The electronics of a quadcopter lie between two plates, and this panel closes their right side. It comes off by hand for service, without tools, and goes back on many times.

Datum: distances outward from the centreline, nose toward -y, bottom plate's top z = 0, mm.

- Both plates are 3 thick. The lower one's edge is 30 out, the upper one's 33 out, with its underside at z = 26. For the straps' slots the upper one has ears, 37.5 out, from y = -47 to -12 and from y = 9 to 44. Slots may be cut near their edges.
- Fairings close the side ahead of y = -57 and behind y = 24.5. The rear one's wall begins 22 out.
- Two 20 mm battery straps pass outward right under the top plate, at y = -29 and 29.
- Behind y = -34 the speed controller and its capacitors need air; it loses about 31 W at full thrust.
- Leads lie inside, 5 mm or more from both plates: up to 28 out ahead of y = -37, 24 out behind that, and 22 out behind y = 15.
- A hexagon standoff, 5 across flats, joins the plates 25 out at y = 15.5. Its corner reaches 27.9 out.
- 12,000 a year.

Tool-free removal calls for snaps, and snaps decide the material. Three clips straddle the plates' edges, one above and two below, and a 0.4 mm barb on each drops into a slot in the plate. The jaw is 1.1 mm thick and the barb sits 4.1 mm from its root, so fitting strains it by 3 x 1.1 x 0.4 / (2 x 4.1²) = 3.9%. That holds for a rigid root, and is more than the 3% or so that unfilled nylon bears time after time. But the clip's back, also 1.1 mm thick and 3.3 mm high, bends with the jaw, so the strain is nearer 1.1 x 0.4 / (2 x 4.1 x (4.1 / 3 + 3.3)) = 1.15%. Even doubled, to allow for the window in that back, unfilled nylon bears it; a glass-filled grade, good for under 1% in such use, would crack in time.

The barb slopes on both sides, so a pull on the small ribs outside the clip lifts it out. Wedges on the inner face lead the panel between the plates, where it has 0.1 mm of play at top and bottom.

The skin is 1.3 mm thick, with slanting ribs. Behind y = -34 it is open between them, in gaps of 1.3 mm, for the air. The upper edge has a notch 22 mm long for the front strap, and is cut back behind y = 18 for the other.

The part in build123d (millimetres):

```python
"""Right waist panel. It is drawn with outward as +x and mirrored to -x at the end; the bottom plate's top lies at z = 13."""

import functools
import math
from build123d import *

REST_H = 10
PLATE_T = 3
ARM_T = 6
POST_H = 20
Z_BOTTOM = REST_H
Z_ARM = Z_BOTTOM + PLATE_T
Z_ARM_TOP = Z_ARM + ARM_T
Z_TOP = Z_ARM_TOP + POST_H
Z_DECK = Z_TOP + PLATE_T
DRAFT = 1
BORE_DRAFT = 0.6
SHUT_OFF = 4  # the lean of an edge along which a mould's halves meet
PRESS_NUT_H = 1.5
REAR_MOTOR, REAR_SWEEP = (177, 156), 30


def on_arm(motor, sweep, s, t):
    c, n = math.cos(math.radians(sweep)), math.sin(math.radians(sweep))
    return (motor[0] + s * c - t * n, motor[1] + s * n + t * c)


rear = functools.partial(on_arm, REAR_MOTOR, REAR_SWEEP)
REAR_HALF = 15
HIP = [(22, 24.5), (22, 49), (31, 58), rear(-167, -REAR_HALF)]
WAIST_X = 30
DECK_X = 33
STRAP_SLOT = (22, 2.5)  # passes a 20 mm strap, which comes with the pack or the payload
DECK_STRAPS = (-29, 29)  # each of the pack's straps runs under the top plate from slot to slot, in a way of the slots' size
PANEL_X, PANEL_T, PANEL_Y = 28.3, 1.3, (-56.5, 24.2)
RIB_PITCH, RIB_W, RIB_H = 3.4, 1.1, 0.5
FIELD_Z = (17, 34.5)
LOUVRE_Y, MULLION_Y, MULLION_W = -34, -15.5, 1.6  # behind LOUVRE_Y the panel is open between its ribs
CLIP_W, CLIP_T, CLIP_REACH, CLIP_PLAY, CLIP_SEAT = 16, 1.1, 6, 0.15, 1.6
GRIP_RIBS, GRIP_RIB = (4.4, 6.6), (1.1, 0.4)
BARB_W, BARB_H, BARB_CREST, BARB_L, JAW_LEAD = 6, 0.4, (1.9, 2.1), 2.6, 0.6  # 28 degrees on, 38 off
GUIDES, GUIDE_L, GUIDE_LEAD = (-53, MULLION_Y, 11), 2, 1.2  # wedges that lead the panel in between the plates
TOP_CLIPS, BOTTOM_CLIPS = [-2], [-39, 0]
USB_WINDOW = (13, 7.6)  # passes a USB-C plug's grip
STACK_Y = -44.5
BOARD_T = 1.6
GROMMET_LIP = 2.5
STACK_SPACER = 3
Z_ESC = Z_ARM + PRESS_NUT_H + GROMMET_LIP
Z_FC = Z_ESC + BOARD_T + 2 * GROMMET_LIP + STACK_SPACER
USB_Z = Z_FC - 1.6


def lean(height, angle=DRAFT):
    return abs(height) * math.tan(math.radians(angle))


def rectangle(u0, u1, v0, v1):
    return [(u0, v0), (u1, v0), (u1, v1), (u0, v1)]


def inset(points, by):
    """The polygon with its sides moved inward; by is one distance, or one for each side."""
    by = by if isinstance(by, list) else [by] * len(points)
    sides = list(zip(points, [*points[1:], points[0]]))
    way = math.copysign(1, sum(a[0] * b[1] - a[1] * b[0] for a, b in sides))
    lines = []
    for (a, b), d in zip(sides, by):
        u, v = way * (a[1] - b[1]) / math.dist(a, b), way * (b[0] - a[0]) / math.dist(a, b)
        lines.append((u, v, u * a[0] + v * a[1] + d))
    return [((c * v - w * b) / (a * v - b * u), (a * w - u * c) / (a * v - b * u)) for (a, b, c), (u, v, w) in zip([lines[-1], *lines], lines)]


def outline(points, plane=Plane.XY, radius=0):
    with BuildSketch(plane) as sketch:
        with BuildLine():
            FilletPolyline(*points, radius=radius, close=True) if radius else Polyline(*points, close=True)
        make_face()
    return sketch.sketch


def drafted(points, plane, height, angle=DRAFT, mode=Mode.ADD, radius=0):
    """A prism on the plane that narrows as it leaves it; angle is one draft, or one for each side."""
    far = [lean(height, side) for side in angle] if isinstance(angle, list) else lean(height, angle)
    loft([outline(points, plane, radius), outline(inset(points, far), plane.offset(height), radius and radius - far)], ruled=True, mode=mode)


UP = (0, 0, 1)
CLIPS = [(DECK_X, y, Z_DECK, 1) for y in TOP_CLIPS] + [(WAIST_X, y, Z_BOTTOM, -1) for y in BOTTOM_CLIPS]  # plate's edge, place, outer face, side


def clip_channel(edge, y, face, side):
    """The room of a plate's edge in a clip."""
    with BuildPart() as channel:
        drafted(rectangle(y - CLIP_W / 2 - 1, y + CLIP_W / 2 + 1, face + side * CLIP_PLAY, face - side * (PLATE_T + CLIP_PLAY)), Plane.YZ.offset(edge - 7), 7.1, BORE_DRAFT)
    return channel.part


def clip_block(edge, y, outer, side):
    """A clip's body outside the panel. Its ends lean, since the mould's halves meet along them."""
    with BuildPart() as block:
        section = rectangle(y - CLIP_W / 2, y + CLIP_W / 2, outer + side * (CLIP_T + CLIP_PLAY), outer - side * (PLATE_T + CLIP_SEAT))
        drafted(section, Plane.YZ.offset(PANEL_X), edge + CLIP_T + 0.1 - PANEL_X, [DRAFT, SHUT_OFF] * 2)
    return block.part


def across_clip(points, edge, y, face, side):
    """An outline in a clip's middle plane, measured outward from its jaw's tip and from the plate's outer face."""
    return outline([(edge - CLIP_REACH + u, face + side * v) for u, v in points], Plane.XZ.offset(-y))


def clip_window(*clip):
    """The opening through which the mould forms the sloping back of a barb. It widens outward."""
    edge, y, *_ = clip
    crest, out = BARB_CREST[1], CLIP_REACH + 3
    flare, u0 = lean(out - crest, SHUT_OFF), edge - CLIP_REACH
    with BuildPart() as window:
        extrude(across_clip([(crest, -BARB_H), (BARB_L + (BARB_L - crest) / 2, BARB_H / 2), (out, 0.3), (out, -2.5), (crest, flare - 2.5)], *clip), BARB_W, both=True)
        plan = [(u0 + crest, y - BARB_W / 2), (u0 + out, y - BARB_W / 2 - flare), (u0 + out, y + BARB_W / 2 + flare), (u0 + crest, y + BARB_W / 2)]
        extrude(outline(plan), 2 * Z_DECK, dir=UP, mode=Mode.INTERSECT)
    return window.part


def add_clip(*clip):
    """It straddles a plate's edge; the barb on its outer jaw drops into a slot, and a pull on the ribs lifts it out again."""
    edge, y, outer, side = clip
    top, seat, back = outer + side * (CLIP_T + CLIP_PLAY), outer - side * (PLATE_T + CLIP_SEAT), edge + CLIP_T + 0.1
    inside, ramp = Plane.YZ.offset(PANEL_X), lambda u: (u, JAW_LEAD - u * (JAW_LEAD + BARB_H) / BARB_CREST[0])
    add(clip_block(*clip))
    drafted(rectangle(y - CLIP_W / 2, y + CLIP_W / 2, top, outer), inside, edge - CLIP_REACH - PANEL_X)
    for middle in (y + way * reach for way in (-1, 1) for reach in GRIP_RIBS):
        drafted(rectangle(middle - GRIP_RIB[0] / 2, middle + GRIP_RIB[0] / 2, top - side * 0.4, seat + side * 0.4), Plane.YZ.offset(back), GRIP_RIB[1], 10)
    add(clip_channel(*clip), mode=Mode.SUBTRACT)
    extrude(across_clip([ramp(-0.2), ramp(1.1), (-0.2, 0)], *clip), CLIP_W, both=True, mode=Mode.SUBTRACT)
    extrude(across_clip([ramp(0.5), ramp(BARB_CREST[0]), (CLIP_REACH / 2, -BARB_H), (CLIP_REACH / 2, JAW_LEAD), (0.5, JAW_LEAD)], *clip), BARB_W / 2, both=True)
    add(clip_window(*clip), mode=Mode.SUBTRACT)


def waist_panel(service_window):
    (y0, y1), z0, z1, face = PANEL_Y, Z_ARM + 0.1, Z_TOP - 0.1, PANEL_X + PANEL_T
    inside = Plane.YZ.offset(PANEL_X)
    with BuildPart() as panel:
        drafted(rectangle(y0, y1, z0, z1), inside, PANEL_T + 0.8)
        field = rectangle(y0 + 2, y1 - 2.5, *FIELD_Z)
        drafted(field, Plane.YZ.offset(face + 0.8), -0.8, 20, Mode.SUBTRACT)
        with BuildSketch(Plane.YZ.offset(face)) as ribs:
            with Locations(*((y0 - 8 + k * RIB_PITCH, (z0 + z1) / 2) for k in range(29))):
                Rectangle(40, RIB_W, rotation=-45)
            with Locations((MULLION_Y, (z0 + z1) / 2)):
                Rectangle(MULLION_W, 40)
            add(outline(inset(field, -0.5)), mode=Mode.INTERSECT)
        extrude(amount=RIB_H)
        with BuildSketch(mode=Mode.PRIVATE) as louvres:
            add(outline(rectangle(LOUVRE_Y, y1 - 3.5, FIELD_Z[0] + 1, FIELD_Z[1] - 1)))
            add(ribs.sketch_local, mode=Mode.SUBTRACT)
        extrude([inside * gap for gap in louvres.faces() if gap.area > 4], PANEL_T, dir=(1, 0, 0), mode=Mode.SUBTRACT)
        drafted(rectangle(y1 - 1.6, y1, z0, z1), inside, HIP[0][0] - PANEL_X)
        extrude(outline([(HIP[0][0] + 2 * GUIDE_L, z0), (HIP[0][0], z0 + 2 * GUIDE_LEAD), (HIP[0][0], z0)], Plane.XZ.offset(-y1)), 2, both=True, mode=Mode.SUBTRACT)
        for y in DECK_STRAPS:  # notches for the pack's straps
            for side in (-1, 1):
                drafted(rectangle(y - STRAP_SLOT[0] / 2, y + STRAP_SLOT[0] / 2, Z_TOP - STRAP_SLOT[1], Z_DECK), inside, side * (PANEL_X - HIP[0][0] + 1), -DRAFT, Mode.SUBTRACT)
        for z, way in ((z0, 1), (z1, -1)):
            slope = [(PANEL_X, z), (PANEL_X - GUIDE_L, z + way * GUIDE_LEAD)]
            for y in GUIDES:
                extrude(outline([*slope, (PANEL_X - GUIDE_L, z + way * 2.4), (PANEL_X, z + way * 3.5)], Plane.XZ.offset(-y)), RIB_W / 2, both=True)
        for clip in CLIPS:
            add_clip(*clip)
        if service_window:
            w, h = USB_WINDOW
            drafted(rectangle(STACK_Y - w / 2 - 1.2, STACK_Y + w / 2 + 1.2, USB_Z - h / 2 - 1.2, USB_Z + h / 2 + 1.2), Plane.YZ.offset(face), 0.8)
            drafted(rectangle(STACK_Y - w / 2, STACK_Y + w / 2, USB_Z - h / 2, USB_Z + h / 2), Plane.YZ.offset(face + 1), -PANEL_T - 1, mode=Mode.SUBTRACT, radius=1.5)
    return panel.part


part = waist_panel(False)

with BuildPart() as other:
    add(part)
    mirror(about=Plane.YZ, mode=Mode.REPLACE)

result = other.part
```
